A dosing slider moves a 3 ml syringe's plunger both ways through this part, and the syringe is changed by hand from the front. The datum is the syringe's axis at the underside of the thumb disc, with y to the back. The disc is 12 mm across and 1.5 thick, on crossed ribs 8 mm wide, and tilts by 10° on its way out. The slider's underside is at z = 12, its back at y = 4, and it has a 3.2 mm hole on the axis, 14 mm long. A steel plate 0.5 mm thick lies under the slider, with a 3.2 mm hole on the axis and a 1.8 mm hole at (5, -4), by which it must be kept from turning. All this runs in a trough that allows ±8.3 mm in x, y up to 8.3 and z down to -4. The plunger takes 11 N in use and 28 N at a stall. Lost motion spoils the dose. Sixty are needed a year.

The dose depends on how closely the disc is held, so the slot needs fine detail. I print the part in resin, on its back with the slot open upward, so that no supports touch the slot.

- Disc slot: open to the front and 1.7 mm high, which leaves 0.2 mm of play. Only a 1 mm land at the axis is that close. Before and behind it the slot opens by 1 mm above and below, so the disc finds its way in and can tilt out.
- Jaws: 2.5 mm thick at the land and 1.5 where the slot is widest, with an 8.6 mm gap for the ribs.
- Fixing: an M3 screw comes down through slider and plate into a captive nut, which slides into a pocket from behind. The 3.2 mm hole centres the parts on the screw's shank.
- Rear lip: 5 mm high, with 0.1 mm to the slider's back, so the clip can't turn on its one screw.
- Peg: 1.6 mm across and 0.4 high, which keeps the plate from turning.

At 15 mm wide it clears the trough by 0.8 mm on each side.

The part in CadQuery (millimetres):

```python
"""Plunger clip."""

import math

import cadquery as cq

FIT = 0.3  # play on each side of what sits in a printed or laser-cut opening
DOWN = 3.5
THUMB_Z = 52
THUMB_D = 12
THUMB_T = 1.5
RIB_W = 8
THUMB_PLAY = 0.2  # of the thumb disc in its slot; the controller takes it up at each reversal
LAND, FLARE = 1, 1
FRAME_Z = 59
FRAME_T = 1.5
SLIDER_W = 15
SLIDER_BACK = 4
SLIDER_Z = FRAME_Z + FRAME_T + DOWN
CLIP_FRONT, CLIP_BACK, CLIP_JAW, CLIP_LIP, CLIP_NUT_Z = -6, 7.5, 2.5, 5, 6.3  # captive nut and lip
NUT_POCKET_W, NUT_POCKET_H = 5.9, 2.8
CLIP_HOLE = 3.2  # ISO 273 fine, in slider, vane and clip: their screw's shank locates them sideways
VANE_T = 0.5
PEG_AT = (5, -4)
PEG_D = 1.6
CLIP_TOP = SLIDER_Z - VANE_T - THUMB_Z


def block(x, y, z):
    """A box between two x, two y and two z."""
    return cq.Workplane("XY", origin=(x[0], y[0], z[0])).box(
        x[1] - x[0], y[1] - y[0], z[1] - z[0], centered=False
    )


def flared_slot(wide, low, high, front, back):
    """A slot across Z, open to the front: a land on the syringe's axis, from which it widens both ways."""
    face = [(front, FLARE), (-LAND / 2, 0), (LAND / 2, 0), (back, FLARE)]
    points = [(y, low - more) for y, more in face] + [(y, high + more) for y, more in reversed(face)]
    return cq.Workplane("YZ").polyline(points).close().extrude(wide / 2, both=True)


def open_seat(wide, low, high):
    """A round seat on the syringe's axis that runs out at the clip's front."""
    return (
        cq.Workplane("XY", origin=(0, 0, low))
        .moveTo(-wide / 2, CLIP_FRONT)
        .lineTo(-wide / 2, 0)
        .threePointArc((0, wide / 2), (wide / 2, 0))
        .lineTo(wide / 2, CLIP_FRONT)
        .close()
        .extrude(high - low)
    )


half = SLIDER_W / 2
clip = block((-half, half), (CLIP_FRONT, CLIP_BACK), (-CLIP_JAW, CLIP_TOP))
clip = clip.union(block((-half, half), (SLIDER_BACK + 0.1, CLIP_BACK), (CLIP_TOP, CLIP_TOP + CLIP_LIP)))
clip = clip.union(
    cq.Workplane("XY", origin=(*PEG_AT, CLIP_TOP)).circle(PEG_D / 2).extrude(VANE_T - 0.1)
)

# T-slot for the thumb disc and the plunger's ribs, open to the front
clip = clip.cut(
    open_seat(THUMB_D + 2 * FIT, -FLARE, THUMB_T + THUMB_PLAY + FLARE).intersect(
        flared_slot(SLIDER_W, 0, THUMB_T + THUMB_PLAY, CLIP_FRONT, THUMB_D / 2 + 2 * FIT)
    )
)
clip = clip.cut(open_seat(RIB_W + 2 * FIT, -CLIP_JAW, 0))

nut_corner = NUT_POCKET_W / math.sqrt(3)
nut_pocket = (
    cq.Workplane("XY", origin=(0, 0, CLIP_NUT_Z))
    .polyline(
        [
            (-NUT_POCKET_W / 2, CLIP_BACK),
            (-NUT_POCKET_W / 2, -nut_corner / 2),
            (0, -nut_corner),
            (NUT_POCKET_W / 2, -nut_corner / 2),
            (NUT_POCKET_W / 2, CLIP_BACK),
        ]
    )
    .close()
    .extrude(NUT_POCKET_H)
)
clip = clip.cut(nut_pocket)
clip = clip.cut(
    cq.Workplane("XY", origin=(0, 0, CLIP_TOP))
    .circle(CLIP_HOLE / 2)
    .extrude(-(CLIP_TOP - CLIP_NUT_Z + 2))
)

result = clip
```
